This piece closes the nose of a welded vehicle frame and holds the two rings by which the 1,280 kg vehicle is lashed on a truck.

Requirements, measured from the deck's top surface and the vehicle's centreline:

- Fits between side plates whose inner faces lie at ±375.5 and whose lower edge is 223 down.
- The 12.7 mm deck butts against its back, flush at the top. A second 12.7 mm deck butts against it with its top 141.3 down.
- Each bought lashing ring has a saddle 44 wide and 9 thick, with two M16 × 25 screws at ±285, 27 and 110 down.
- The space behind the saddles is shut in once the frame is welded.
- One ring alone may have to take 10 kN straight forward (0.8 g braking).
- Outdoor transport, road spray. 60 a year.

Nobody can hold a nut behind the saddles, so the screws need threads in the piece itself. I cut a plain rectangle, 750.9 × 223, by laser from 15.88 mm S235 and tap four M16 holes through it. The screws reach 16 mm past the saddle, so they use the full thickness, about one diameter of thread.

The thickness also follows from bending. Between the two decks the plate spans 128.6 mm, and each screw pulls with 5 kN. The moment at the lower screw is 136 N·m. Suppose only a strip as wide as the saddle carries it, less the hole, so 28 mm: the stress is 6 × 136,000 / (28 × 15.88²) = 115 MPa. On the same strip 9.5 mm plate would reach 320 MPa and yield.

Top and bottom edges end level with the deck and the side plates, which leaves straight weld seams.

The model, in CadQuery:

```python
"""Front plate. X runs across from the centreline, and Y is the height above the ground: the deck's top is at DECK_Z. The front face lies on Z = 0."""

import cadquery as cq

WIDTH = 770
DECK_Z = 615
T10 = 9.53
T16 = 15.88
SIDE_Y = WIDTH / 2 - T10  # inner face of the side plates
FRONT_BAND_Z = 392
LASHING_Y, LASHING_Z = 285, (505, 588)

result = (
    cq.Workplane("XY")
    .moveTo(-SIDE_Y, FRONT_BAND_Z)
    .rect(2 * SIDE_Y, DECK_Z - FRONT_BAND_Z, centered=False)
    .pushPoints([(0, 0)])
    .newObject([])
    .extrude(T16)
    if False
    else cq.Workplane("XY")
    .box(2 * SIDE_Y, DECK_Z - FRONT_BAND_Z, T16, centered=(True, False, False))
    .translate((0, FRONT_BAND_Z, 0))
    .faces(">Z")
    .workplane(origin=(0, 0, T16))
    .pushPoints([(s * LASHING_Y, z) for s in (-1, 1) for z in LASHING_Z])
    .hole(16)
)
```
